When a shredder's door is swung open for cleaning, its two loose screens must stay in it. One person then takes them out by hand, without tools.

Each screen weighs 10 kg and has a straight lip, 6 thick, along its lower edge. Two of these parts catch that lip, 224 apart. Measured from the lip's lower edge and its rear face:
- A bar on the door lies against the lip's front face, from 10 above the edge to 52 below it.
- With the door shut, a knife beam stands right behind the lip. At each place it has a notch 44 wide, which reaches 14 behind the lip's rear face and 15 above its edge. The part swings into it with the door.
- The screen must come free when it is tipped and lifted by less than 20.
- At worst one catch takes a whole screen's weight, sideways at its tip.

160 a year.

The lip needs something to stand on and something behind it that a short lift clears. A small J does both, laser-cut from 8 mm S355 and welded to the bar.

The throat is 8 wide between bar and hook. The 6 mm lip has 2 of play there, which lets the screen tip, and another 2 below its edge. The hook rises 12 above the edge, so the screen is held until it is lifted by that much. The mouth widens by 2 over its last 4 mm and guides the lip back in.

The hook's back is 10 behind the lip's rear face. In the notch that leaves 4 behind and 3 above, and the 8 mm thickness leaves room at the sides for the door's swing.

A screen's 98 N at the tip, 14 above the throat's floor, bends a root 8 × 8: 98 × 14/(8 × 8²/6) = 16 MPa. Below the throat, 40 mm of shank lies against the bar for the weld.

The model, in OpenSCAD:

```openscad
// Screen hook.

$fn = 96;

SCREEN_T = 6;
HOOK_T = 8;
HOOK_W = 8;
HOOK_H = 12;
HOOK_PLAY = 2;
HOOK_SHANK = 42;

THROAT_R = 1.5;
BACK_R = 2;

// Points of a quarter arc about a centre, from angle a to angle b.
function arc(centre, r, a, b, n = $fn / 4) =
    [for (i = [0:n]) let (t = a + (b - a) * i / n) centre + r * [cos(t), sin(t)]];

// An outline in (y, z), extruded to both sides of x = 0.
module side(points, width) {
    rotate([90, 0, 90])
        linear_extrude(width, center = true)
            polygon(points);
}

back = HOOK_PLAY + HOOK_W;
throat = concat(
    [[HOOK_PLAY + 2, HOOK_H], [HOOK_PLAY, HOOK_H - 4]],
    arc([HOOK_PLAY - THROAT_R, -HOOK_PLAY + THROAT_R], THROAT_R, 0, -90),
    [[-SCREEN_T, -HOOK_PLAY]]
);

side(concat(
    throat,
    [[-SCREEN_T, -HOOK_SHANK], [HOOK_PLAY, -HOOK_SHANK], [back, -HOOK_SHANK / 2]],
    arc([back - BACK_R, HOOK_H - BACK_R], BACK_R, 0, 90)
), HOOK_T);
```
